A mobile surgical robot stands on four screw jacks. This part houses one jack under the steel chassis plate. Heights are from the plate's underside; the floor is 98 mm below it.

- Plate: 15 mm thick, with a 40.5 mm hole. The joint is permanent.
- Ram: 60 mm diameter, 59 mm long. Its top is 36 mm down at work and rises 25 mm for rolling.
- Jack screw: 15.85 mm neck; 30 mm collar, 6 mm high, with its underside 10 mm down; a 30 x 16.3 x 1.5 mm thrust washer lies on the collar. A retaining clip turns 21.3 mm above the datum.
- An M8 dog-point screw, 46 mm down, stops the ram turning. An M8x1 proximity switch, 33.5 mm down and 40° round, watches the ram's top.
- Load: up to 2.8 kN upward.
- A castor wheel sweeps to 50 mm from the leg's axis, 58 mm down.
- Keep 20 mm off the floor.
- 100 a year.

The leg has to guide a ram, take the screw's thrust and become part of the chassis. One piece turned from S235 bar does all three, and it welds well to the plate.

A 40 mm spigot passes through the plate and stands 6 mm proud for the weld; its top face also carries the clip. The 100 mm shoulder bears on the plate's underside. Inside, a 60.2 mm bore gives the ram 0.2 mm of play and 32 mm of guidance at work. Above it a 31 mm recess holds collar and washer, whose 498 mm² see 2.8 kN / 498 = 5.6 MPa.

A straight 100 mm body would all but touch the swivelling castor. So the outside tapers to 76 mm at the foot, which leaves about 10 mm there and still 7.9 mm of wall. The two radial threads get 12 mm or more of metal. The foot ends 30 mm above the floor.

The model, in build123d:

```python
"""Leg. z = 0 is the floor and z points up; the plate's underside, from which the brief measures, is at z = 98."""

from build123d import *

CHASSIS_Z, CHASSIS_T = 98, 15
CHASSIS_TOP = CHASSIS_Z + CHASSIS_T
LEG_D, LEG_FOOT_D, LEG_Z, LEG_SPIGOT = 100, 76, 30, 40
RAM_D = 60
RAM_TOP = 62
RAM_PLAY = 0.2
JACK_LIFT = 25
JACK_NECK = 16
JACK_COLLAR = (30, 6)
THRUST_WASHER = (16.3, 30, 1.5)
GUIDE_SCREW = (8, 16)
GUIDE_Z = 52
SWITCH_M = 8
SWITCH_GAP = 0.5
SWITCH_Z = 64.5
SWITCH_ANGLE = 40
ADD = Mode.ADD
CUT = Mode.SUBTRACT
CENTRE = [(0, 0)]


def polygon(points):
    return Face(Wire.make_polygon(points))


def half_section(profile):
    """Corners (diameter, z) or (diameter, z, chamfer) of a turned piece, as points (radius, z)."""
    points, section = [Vector(p[0] / 2, p[1]) for p in profile], []
    for k, (corner, here) in enumerate(zip(profile, points)):
        ends = [here + (points[j % len(points)] - here).normalized() * corner[2] for j in (k - 1, k + 1)] if len(corner) > 2 else [here]
        section += [(p.X, p.Y) for p in ends]
    return section


def turn(profile, at=Plane.XY, mode=ADD):
    revolve(at * polygon([(r, 0, z) for r, z in half_section(profile)]), Axis(at.origin, at.z_dir), mode=mode)


def rod(d, z0, z1, at=Plane.XY, spots=CENTRE, mode=ADD):
    with Locations(at.offset((z0 + z1) / 2)), Locations(*spots):
        Cylinder(d / 2, abs(z1 - z0), mode=mode)


def bore(d, z0, z1, at=Plane.XY, spots=CENTRE):
    rod(d, z0, z1, at, spots, CUT)


COLLAR_FOOT = RAM_TOP + JACK_LIFT + 1
LEG_ROOF, LEG_TOP = COLLAR_FOOT + JACK_COLLAR[1] + THRUST_WASHER[2], CHASSIS_TOP + 6
LEG = [(RAM_D + RAM_PLAY, LEG_Z, 1), (LEG_FOOT_D, LEG_Z, 2), (LEG_D, CHASSIS_Z - 12), (LEG_D, CHASSIS_Z), (LEG_SPIGOT, CHASSIS_Z), (LEG_SPIGOT, LEG_TOP, 1),
       (JACK_NECK, LEG_TOP), (JACK_NECK, LEG_ROOF), (JACK_COLLAR[0] + 1, LEG_ROOF), (JACK_COLLAR[0] + 1, COLLAR_FOOT), (RAM_D + RAM_PLAY, COLLAR_FOOT)]
GUIDE = [(0, GUIDE_Z)]
SWITCH = Plane(Rot(0, 0, -SWITCH_ANGLE) * Pos(RAM_D / 2 + SWITCH_GAP, 0, SWITCH_Z) * Plane.YZ.location)

with BuildPart() as leg:
    turn(LEG)
    bore(GUIDE_SCREW[0], 0, LEG_D, Plane.YZ, GUIDE)
    bore(SWITCH_M, -SWITCH_M, LEG_D, SWITCH)

result = leg.part
```
